- Four feet carry an aquarium cabinet on a hard household floor that may be wet.
- Load: 980 N in all. On an uneven floor two feet may take it, so 490 N each.
- Datum: the screw's axis and the underside of the cabinet's bottom plate.
- The plate has a 2.5 mm pilot, 12.5 mm deep, for one 3.5 x 14 countersunk wood screw, driven from below. The plate's front or rear edge is 27.5 mm from the axis.
- The foot must not stand out past that edge, but should bear close to it, because the set is tall and narrow.
- The plate should stand 10 to 20 mm above the floor.
- No metal may touch the floor.
- 80,000 a year.

A round foot needs no aligning on its single screw. At 55 mm across it comes just flush with the plate's edge, which puts the tipping line about 5 mm inside that edge. It is 15 mm high.

I mould it in PP, which water does not harm. A solid disc would sink and cool slowly, so it is a shell with 2.5 mm walls, open toward the plate, with a central screw boss and six ribs 1.8 mm thick. The lower edge has a 5 mm radius, so that the foot slides over small steps.

The floor face is about 44.7 mm across inside that radius, less the 10 mm screw well. It presses with 490 / 1,480 = 0.33 MPa.

The well takes the screw's head 12 mm up from the floor. The 3 mm of plastic above it leaves 11 mm of screw in the plate, within its 12.5 mm pilot.

The model, in FreeCAD:

```python
"""Foot. It stands on the floor at z = 0; the plate's underside is at z = FOOT_H, and the screw's axis is the z axis."""

import math

import FreeCAD as App
import Part
from FreeCAD import Vector

FOOT_D, FOOT_H, FOOT_ROUND = 55, 15, 5
SEAT = 3  # plastic between the screw's head and the plate
WALL = 2.5
RIB = 1.5
DRAFT = 1

well_d, ribs = 10, 3  # screw well and ribs
slope = math.tan(math.radians(DRAFT))


def round_bottom(cone, radius):
    edge = min(cone.Edges, key=lambda e: e.CenterOfMass.z)
    return cone.makeFillet(radius, [edge])


# Cup, with both walls narrowing toward the floor
outside = Part.makeCone(FOOT_D / 2 - FOOT_H * slope, FOOT_D / 2, FOOT_H)
inside = Part.makeCone(
    FOOT_D / 2 - WALL - (FOOT_H - WALL) * slope,
    FOOT_D / 2 - WALL,
    FOOT_H - WALL,
    Vector(0, 0, WALL),
)
foot = round_bottom(outside, FOOT_ROUND).cut(round_bottom(inside, FOOT_ROUND - WALL))

# Screw boss and ribs
boss_r = well_d / 2 + WALL
boss = Part.makeCone(boss_r, boss_r - (FOOT_H - WALL) * slope, FOOT_H - WALL, Vector(0, 0, WALL))
x, y = (FOOT_D - WALL) / 2, (RIB + 0.3) / 2
inset = (FOOT_H - WALL) * math.tan(math.radians(0.5))
# A wedge narrows along y, so it is turned to stand upright
rib = Part.makeWedge(
    -x, WALL, -y, -y + inset, -x + inset,
    x, FOOT_H, y, y - inset, x - inset,
).rotated(Vector(0, 0, 0), Vector(1, 0, 0), 90)
foot = foot.multiFuse(
    [boss] + [rib.rotated(Vector(0, 0, 0), Vector(0, 0, 1), i * 180 / ribs) for i in range(ribs)]
).removeSplitter()

# Screw well from below, with a countersunk hole in its seat
seat_z = FOOT_H - SEAT
foot = foot.cut(Part.makeCone(well_d / 2, well_d / 2 - seat_z * slope, seat_z))
foot = foot.cut(Part.makeCylinder(4 / 2, SEAT + 1, Vector(0, 0, seat_z)))
foot = foot.cut(Part.makeCone(7 / 2, 0, 7 / 2, Vector(0, 0, seat_z)))

result = foot.removeSplitter()
Part.show(result)
```
